A gripper's jaws are worked by a screw spindle. This part carries the spindle's bearing and joins the motor to the gripper's frame.

Along the spindle, from the motor's face, in mm:
- motor: M4 threads at 21 on either side of the axis, in the frame's direction
- 6201 bearing, 32 outside, at 10 to 20; it must hold 1,800 N both ways
- the travelling nut comes as near as 26.8
- frame: two flat faces, 84 apart, with M4 clearance holes at 6 and 17 on the centreline

Lock nuts stand on those faces, 18 to either side of the centreline, at 14 from the motor. They are 12 across the corners, and their screws' ends reach 8 inward. The bearing goes in from the motor's side. Rain and dust get in. A hundred are needed each year.

The bearing wants a round body and the frame wants two narrow ends, so the block is a 40 mm boss with a 16 mm wide arm on each side, 84 mm overall. The arms pass between the frame's lock nuts with 4 mm to spare. It is 24 mm high, which leaves the travelling nut 2.8 mm. For the same reason the motor's two screws are countersunk.

The seat is bored 20 mm deep from the motor's side, to 31.98 mm for a light press. A 4 mm lip with a 26 mm hole stops the bearing one way: 1,800 N is under 5 MPa of shear. A circlip in a 33.7 mm groove stops it the other way, at about 21 MPa on the groove's flank.

Each end has two M4 threads, 10 mm deep, so four screws share the thrust at 450 N each. It is milled from 6061 and anodised, with the seat masked to keep its fit.

The part in FreeCAD (millimetres):

```python
"""Spindle block."""

import FreeCAD as App
import Part
from FreeCAD import Vector

CLEAR = {3: 3.4, 4: 4.5, 5: 5.5, 6: 6.6, 8: 9}
SUNK_HEAD = {3: 6.72, 4: 8.96, 5: 11.2, 6: 13.44}
BEARINGS = {"6204": (20, 28.6, 47, 14), "6004": (20, 27, 42, 12), "6002": (15, 20.4, 32, 9), "6802": (15, 17.9, 24, 5), "6201": (12, 18.3, 32, 10)}
CIRCLIPS = {12: (11.5, 1), 15: (14.3, 1), 20: (19, 1.2), 32: (33.7, 1.2), 42: (44.5, 1.75)}  # DIN 471 on shafts, DIN 472 in the 32 and 42 mm bores: groove, thickness
LEAD_IN = 0.5
CLIP_PLAY = 0.1
GRIP_T = 4
FRAME_Z = 50
GRIP_BLOCK_X, GRIP_BLOCK_SCREW_X, GRIP_MOTOR_BOLT_Z = (48, 72), (54, 65), (-21, 21)
X = Vector(1, 0, 0)
Z = Vector(0, 0, 1)
SIDES = (-1, 1)


def holes(piece, points, way, d, depth):
    """Round holes that start at the points and run along way."""
    for p in points:
        piece = piece.cut(Part.makeCylinder(d / 2, depth, Vector(*p), way))
    return piece


def sunk_holes(piece, points, way, thread, depth):
    """Clearance holes, countersunk for ISO 10642 heads."""
    piece = holes(piece, points, way, CLEAR[thread], depth)
    for p in points:
        piece = piece.cut(Part.makeCone(SUNK_HEAD[thread] / 2, CLEAR[thread] / 2, (SUNK_HEAD[thread] - CLEAR[thread]) / 2, Vector(*p), way))
    return piece


def seat_of(number):
    """The bore that takes a bearing: a light press, lighter on the small rings."""
    outside = BEARINGS[number][2]
    return round(outside - (0.01 if outside < 30 else 0.02), 2)


def chamfered_hole(piece, at, way, d, depth):
    piece = holes(piece, [at], way, d, depth)
    return piece.cut(Part.makeCone(d / 2 + LEAD_IN, d / 2, LEAD_IN, Vector(*at), way))


def clip_groove(piece, size, z, way):
    """A circlip's groove in a bore, that begins at z and runs along +z or -z."""
    groove, thickness = CIRCLIPS[size]
    return holes(piece, [(0, 0, z)], Z * way, groove, thickness + CLIP_PLAY)


GRIP_GUIDE_Z = FRAME_Z - 2 * GRIP_T


def make_spindle_block():
    """Carries the grip motor and the 6201 bearing, which a shoulder holds against the spindle's pull and a circlip against its push."""
    high, half = GRIP_BLOCK_X[1] - GRIP_BLOCK_X[0], GRIP_GUIDE_Z
    piece = Part.makeBox(2 * half, 16, high, Vector(-half, -8, 0))
    piece = piece.fuse(Part.makeCylinder(20, high)).removeSplitter()
    # the upright edges where the round body meets the arms
    corners = [
        e for e in piece.Edges
        if abs(e.CenterOfMass.z - high / 2) < 1e-3 and abs(e.CenterOfMass.x) < 25 and abs(e.CenterOfMass.y) > 1
        and len(e.Vertexes) == 2 and isinstance(e.Curve, (Part.Line, Part.LineSegment))
    ]
    piece = piece.makeFillet(6, corners)
    piece = chamfered_hole(piece, (0, 0, 0), Z, seat_of("6201"), high - 4)
    piece = holes(piece, [(0, 0, 0)], Z, 26, high)
    piece = clip_groove(piece, 32, GRIP_BEARING_X - GRIP_BLOCK_X[0], -1)
    piece = sunk_holes(piece, [(z, 0, high) for z in GRIP_MOTOR_BOLT_Z], Z * -1, 4, high)
    for s in SIDES:
        piece = holes(piece, [(s * half, 0, x - GRIP_BLOCK_X[0]) for x in GRIP_BLOCK_SCREW_X], X * -s, 4, 10)
    return piece.removeSplitter()


GRIP_BEARING_X = GRIP_BLOCK_X[1] - 4 - BEARINGS["6201"][3]

result = make_spindle_block()
Part.show(result)
```
